A conveyor's control box has a folded shell of 2 mm 5052 aluminium that forms its back, roof and floor. We need the piece that closes each open end; one design should serve both.

The shell measures 250 mm high and 130 mm deep outside, with 4 mm outer corner radii. Along the front, its roof and floor turn in to form lips 22 mm wide. A soft gasket lies on the front face and must find a flat, unbroken seat all round. The lid presses it from 3 to 2 mm.

Each end admits one 8 mm cable through an M16 gland, 33 mm from the back and 105 mm from mid-height: below it at one end, above it at the other. The box must keep dust out and is painted as a whole. 200 a year.

To be dust-tight, the ends become part of the shell: same alloy, 5052, same 2 mm thickness, welded in all round. Matching metal welds cleanly and takes the paint alike, after welding.

The outline follows the shell's outside, 250 × 130 mm with 4 mm corners. Along the front I fold in a lip 22 mm wide, like those on the roof and floor, so the gasket gets a frame of equal width on all four sides. The lip is 205 mm long and stops 0.5 mm short of the shell's lips. Small reliefs beside it let it fold without tearing, and the weld fills them. The seam is then dressed flat for the gasket.

A single 16.5 mm gland hole sits off-centre. Turned half round, the same piece fits the other end and puts its hole where that cable enters.

The model, in FreeCAD:

```python
"""Box end. x along the box's height from its middle, y from its back to its front, z into the box."""

import math

import FreeCAD as App
import Part
from FreeCAD import Vector

BOX_H = 250
BOX_D = 130
BOX_T = 2
BOX_LIP = 22
CORNER_GAP = 0.5
END_GLAND = (-105, 33)
Y, Z = Vector(0, 1, 0), Vector(0, 0, 1)


def flange(out, reach, height, t, start, end):
    """Folds a flange up from a sheet on z = 0; its outside lies at reach along out."""
    along = out.cross(Z)

    def at(u, z):
        return along * start + out * u + Z * z

    bend = reach - 2 * t
    c = math.sqrt(0.5)
    section = Part.Wire([
        Part.makeLine(at(reach - 3 * t, 0), at(bend, 0)),
        Part.Arc(at(bend, 0), at(bend + 2 * t * c, 2 * t - 2 * t * c), at(reach, 2 * t)).toShape(),
        Part.makeLine(at(reach, 2 * t), at(reach, height)),
        Part.makeLine(at(reach, height), at(reach - t, height)),
        Part.makeLine(at(reach - t, height), at(reach - t, 2 * t)),
        Part.Arc(at(reach - t, 2 * t), at(bend + t * c, 2 * t - t * c), at(bend, t)).toShape(),
        Part.makeLine(at(bend, t), at(reach - 3 * t, t)),
        Part.makeLine(at(reach - 3 * t, t), at(reach - 3 * t, 0)),
    ])
    return Part.Face(section).extrude(along * (end - start))


GLAND_HOLE = 16.5
END_LIP, END_RELIEF = BOX_H / 2 - BOX_LIP - CORNER_GAP, BOX_D - 2.5 * BOX_T

end = Part.makeBox(BOX_H, BOX_D, BOX_T, Vector(-BOX_H / 2, 0, 0))
corners = [e for e in end.Edges if e.BoundBox.ZLength > BOX_T / 2]
end = end.makeFillet(2 * BOX_T, corners)
notch = Part.makeBox(2 * (END_LIP + CORNER_GAP), BOX_D, 3 * BOX_T, Vector(-END_LIP - CORNER_GAP, END_RELIEF, -BOX_T))
end = end.cut(notch)
end = end.fuse(flange(Y, BOX_D, BOX_LIP, BOX_T, -END_LIP, END_LIP)).removeSplitter()
end = end.cut(Part.makeCylinder(GLAND_HOLE / 2, 3 * BOX_T, Vector(-END_GLAND[0], END_GLAND[1], -BOX_T)))

result = end
Part.show(result)
```
